Each trolley of a monorail carrier holds up the load frame by an upright pin, about which it steers through 30° each way. The trolley has a single wheel, so the pin must also keep it from pitching.

Heights are from the underside of the trolley's arm:
- Above: bushes of 40 mm bore, then a thrust bearing of 40 mm bore, seated at +86 and 19 mm high. An M36 x 1.5 castle nut, 29 mm high with 7 mm slots, sits on it and is locked by a 6 mm cross pin.
- Below: two load frame lugs with a 58 mm gap. Two 25 mm cross pins pass through them at -82.5 and -132.5; their spacing may be 1 mm out.
- Load: 11 kN downward, and 1.77 kN along the track acting at +470.
- 80 a year; greased, indoors.

Bending governs, not the hanging load. At the arm's underside the drive force gives 1.77 kN x 470 mm = 832 N m, which is 133 MPa on a 40 mm journal. The 11 kN gives only 12 MPa in the 33.6 mm thread relief. The bending reverses with every start and stop, so I turn the pin from heat-treated 42CrMo4.

Even so, a sharp corner between the journal and the collar would be too weak in fatigue, for the bending peaks just there. With the 0.4 mm radius that a turning tool leaves, the stress would be about three times as high, 400 MPa, and this steel bears only some 330 MPa of reversed bending at this size. So I sink a round-bottomed groove 6 mm wide and 3 mm deep into the collar's top face, running smoothly into the journal. Its 3 mm radius brings the peak down to about 250 MPa, and it stays clear of the bush above.

From below, it has an eye 57 mm in diameter for the 58 mm gap, an 85 x 12 mm collar that keeps the load frame from rising, the 39.9 mm journal, and the M36 x 1.5 thread.

Two round holes would bind if the cross pins' spacing were out. The upper one is reamed to 25 mm and carries the load. The lower is an upright slot, 25.1 mm wide and 27 mm long, so it stops pitching but takes 1 mm of error either way. Both are cut in one set-up to lie parallel. A 6 mm cross hole locks the nut.

The model, in CadQuery:

```python
"""Swivel pin, upright as fitted. z = 0 is the lower end of its eye, 157.5 mm below the underside of the trolley's arm; x lies across the track."""

import cadquery as cq

RUN_PLAY = 0.1
LEAD_IN = 0.8
RELIEF_W = 4
SWIVEL_ARM = (210, 180, 40)
SWIVEL_D, SWIVEL_EYE, SWIVEL_EYE_LENGTH, SWIVEL_COLLAR, SWIVEL_THREAD = 40, 57, 145, (85, 12), 36
SWIVEL_BOSS = (85, 56)
SWIVEL_NECK = (78, 8)
SWIVEL_BEARING, SWIVEL_RECESS = (SWIVEL_D, 68, 19), (68.5, 18)  # 51208, sunk in grease under a cap
SWIVEL_SPAN = SWIVEL_ARM[2] + SWIVEL_BOSS[1] + SWIVEL_NECK[1] - SWIVEL_RECESS[1]
SWIVEL_THREAD_LENGTH = 30
SWIVEL_GROOVE_R = 3  # of the groove in the collar's top face, which eases the bending stress at the foot of the journal
CASTLE_NUT, CASTLE_CROWN, NUT_PIN = (55, 20), (50, 9, 7), (6, 50)  # DIN 979: flats and height; the crown with its slots; ISO 8752
PIN_D = 25
SWIVEL_PIN_UP, SWIVEL_PIN_DROPS = 75, (0, 50)  # two cross pins, so that the one-wheeled trolley can't pitch
SWIVEL_SLOT = (PIN_D + 2, PIN_D + RUN_PLAY)  # the upper pin carries; the lower one lies in an upright slot, which takes 1 mm of error in their pitch
END_FLOAT = 0.5
SWIVEL_JOURNAL = END_FLOAT + SWIVEL_SPAN + SWIVEL_BEARING[2]
NUT_PIN_UP = SWIVEL_EYE_LENGTH + SWIVEL_COLLAR[1] + SWIVEL_JOURNAL + CASTLE_NUT[1] + CASTLE_CROWN[2] / 2
FINE_PITCH = 1.5

# radii and heights of the turned steps
eye, collar, journal, thread = SWIVEL_EYE / 2, SWIVEL_COLLAR[0] / 2, (SWIVEL_D - RUN_PLAY) / 2, SWIVEL_THREAD / 2
relief = thread - 0.8 * FINE_PITCH
top = SWIVEL_EYE_LENGTH + SWIVEL_COLLAR[1]
shoulder = top + SWIVEL_JOURNAL
thread_foot = shoulder + RELIEF_W
end = thread_foot + SWIVEL_THREAD_LENGTH
thread_edge = 0.65 * FINE_PITCH
foot_edge = min(thread_edge, 0.8 * (thread - relief))
r = SWIVEL_GROOVE_R

pin = (
    cq.Workplane("XZ")
    .moveTo(0, 0)
    .lineTo(eye - LEAD_IN, 0)
    .lineTo(eye, LEAD_IN)
    .lineTo(eye, SWIVEL_EYE_LENGTH)
    .lineTo(collar - LEAD_IN, SWIVEL_EYE_LENGTH)
    .lineTo(collar, SWIVEL_EYE_LENGTH + LEAD_IN)
    .lineTo(collar, top - LEAD_IN)
    .lineTo(collar - LEAD_IN, top)
    .lineTo(journal + 2 * r, top)
    .threePointArc((journal + r, top - r), (journal, top))
    .lineTo(journal, shoulder - LEAD_IN)
    .lineTo(journal - LEAD_IN, shoulder)
    .lineTo(relief, shoulder)
    .lineTo(relief, thread_foot)
    .lineTo(thread - foot_edge, thread_foot)
    .lineTo(thread, thread_foot + foot_edge)
    .lineTo(thread, end - thread_edge)
    .lineTo(thread - thread_edge, end)
    .lineTo(0, end)
    .close()
    .revolve(360, (0, 0), (0, 1))
)

# the slot for the lower cross pin
pin = pin.cut(
    cq.Workplane("YZ")
    .center(0, SWIVEL_PIN_UP - SWIVEL_PIN_DROPS[1])
    .slot2D(*SWIVEL_SLOT, angle=90)
    .extrude(SWIVEL_EYE, both=True)
)

# the holes for the upper cross pin and the nut's pin
for d, up in ((PIN_D, SWIVEL_PIN_UP), (NUT_PIN[0], NUT_PIN_UP)):
    pin = pin.cut(cq.Workplane("YZ").center(0, up).circle(d / 2).extrude(SWIVEL_EYE, both=True))

# the lead-in of the upper cross pin
lead_in = cq.Solid.makeCone(
    PIN_D / 2 + LEAD_IN, PIN_D / 2 - 1, LEAD_IN + 1, cq.Vector(eye, 0, SWIVEL_PIN_UP), cq.Vector(-1, 0, 0)
)
result = pin.cut(cq.Workplane(obj=lead_in))
```
